When a robot's upright axis overruns, it pushes a steel slider along a pin towards a flat steel cheek. Design the cushion between slider and cheek. On each side the slider has a hub, 35.5 mm in diameter, standing 24 mm out of a flat face. Take that face as datum. In normal work the cheek stays at least 43 mm away from it, and the hub meets the cheek at 24 mm, which is the final limit. Before that, the cushion should take 200 J with no more than about 30 kN, and it must hold the drive's steady push of 21 kN. A wall runs 42 mm from the hub's axis. The robot's striker passes 34 mm above the axis, over the cushion that is not being squeezed. Light grease is present. Each robot has one cushion per side, so 400 a year.

A short stroke and a high force suit solid urethane better than a spring. The ring is a slice of 95 Shore A tube, cut square, so it needs no mould.

Its length is 40 mm: it stays clear of the cheek in normal work and gives 16 mm of stroke before the hub touches. That is 40% squeeze. The bore of 34.9 mm is 0.6 mm under the hub, so the ring grips when pushed on and needs no other fixing.

With 63.5 mm outside, the section is 2,210 mm², and 30 kN presses it with 13.6 MPa. At rest it passes 2 mm under the striker. Fully squeezed, it swells to about 77 mm across, which still clears the wall. The force at full stroke is an estimate and has to be tested on a press.

The part in CadQuery (millimetres):

```python
"""Stop ring, centred on the origin: the slider's flat face is at z = -20, and the cheek is toward +z."""

import cadquery as cq

INCH = 25.4
TRAIL_RING = (1.375 * INCH, 2.5 * INCH, 40)

bore, outside, length = TRAIL_RING
result = cq.Workplane("XY").circle(outside / 2).circle(bore / 2).extrude(length / 2, both=True)
```
